A small metering pump has a turning barrel with four 1.2 mm ports on a 6.5 mm radius. This fixed plate connects those ports to the inlet over one half turn and to the outlet over the other. Each piston rests for 12° either side of 0° and 180°. The barrel's soft raised ring, from 9.5 to 16.5 mm diameter, is pressed on with 116 N and turns at up to 60 rpm in both directions.

Behind the plate, a pocket 19 mm across has its floor 3 mm from the running face. Two passages, up to 1.5 mm wide, open there at 90° and 270° on the same 6.5 mm radius, and their joints must hold 7 bar of water and methanol. A 2.5 mm dowel stands 1.5 mm out of the floor at 0°, also at 6.5 mm. The plate must lift out for renewal. Build rate is 60 a year.

The soft ring seals only on a flat, smooth face that doesn't corrode, so the plate is 316: turned, milled, then ground and polished on its front.

Two arcs, 1.5 mm wide and 0.8 deep, follow the port circle. Their centre lines stop 22° short of 0° and 180°. With the rounded ends counted, a port centred on the land has 1.1 mm of metal on each side. It is shut off only within about 10° of dead centre, while its piston still rests, so no liquid is trapped and squeezed.

A 1.2 mm hole leads from each arc to the back. There a 4 mm recess, 0.75 deep, squeezes a 1 mm O-ring by a quarter and leaves 1.45 mm of metal under the arc. The plate is 18.9 mm across, loose in its pocket. A blind hole on the dowel fixes its angle, and it lifts straight out.

The model, in FreeCAD:

```python
"""Port plate."""

import math

import FreeCAD as App
import Part
from FreeCAD import Vector

PIN_PLAY = 0.05  # round a dowel, in the piece that slides on to it
EDGE = 0.3
PLATE_D = 18.9
PLATE_T = 3
PLATE_RING = (2, 1)
PLATE_RING_SEAT = 0.75
PLATE_PIN = 2.5
PLATE_PIN_OUT = 1.5
ARC_W, ARC_DEPTH, ARC_LAND = 1.5, 0.8, 22  # the arcs end this many degrees short of the dead centres, which leaves 1.1 of land each side of a port
PISTON_R = 6.5
BARREL_PORT = 1.2


def polar(r, angle):
    a = math.radians(angle)
    return Vector(r * math.cos(a), r * math.sin(a), 0)


def arc_slot(start, end):
    """A round-ended slot along the piston circle, from z = 0 up."""
    inner, outer = PISTON_R - ARC_W / 2, PISTON_R + ARC_W / 2
    middle = (start + end) / 2
    start_tip = polar(PISTON_R, start) + polar(ARC_W / 2, start - 90)
    end_tip = polar(PISTON_R, end) + polar(ARC_W / 2, end + 90)
    edges = [
        Part.Arc(polar(outer, start), polar(outer, middle), polar(outer, end)).toShape(),
        Part.Arc(polar(outer, end), end_tip, polar(inner, end)).toShape(),
        Part.Arc(polar(inner, end), polar(inner, middle), polar(inner, start)).toShape(),
        Part.Arc(polar(inner, start), start_tip, polar(outer, start)).toShape(),
    ]
    return Part.Face(Part.Wire(edges)).extrude(Vector(0, 0, ARC_DEPTH))


def drill(part, place, d, depth):
    """A flat-ended hole into the face at place, whose z points out of the metal."""
    hole = Part.makeCylinder(d / 2, depth, Vector(0, 0, -depth))
    return part.cut(hole.transformed(place.toMatrix()))


PLATE_RING_D = PLATE_RING[0] + 2 * PLATE_RING[1]
PLATE_HOLES = [(0, k * PISTON_R) for k in (-1, 1)]

part = Part.makeCylinder(PLATE_D / 2, PLATE_T)
part = part.makeChamfer(EDGE, [e for e in part.Edges if isinstance(e.Curve, Part.Circle)])
for start in (ARC_LAND, 180 + ARC_LAND):
    part = part.cut(arc_slot(start, start + 180 - 2 * ARC_LAND))
for x, y in PLATE_HOLES:
    place = App.Placement(Vector(x, y, PLATE_T), App.Rotation())
    part = drill(part, place, PLATE_RING_D, PLATE_RING_SEAT)
    part = drill(part, place, BARREL_PORT, PLATE_T)
place = App.Placement(Vector(PISTON_R, 0, PLATE_T), App.Rotation())
part = drill(part, place, PLATE_PIN + PIN_PLAY, PLATE_PIN_OUT + EDGE)

result = part
Part.show(result)
```
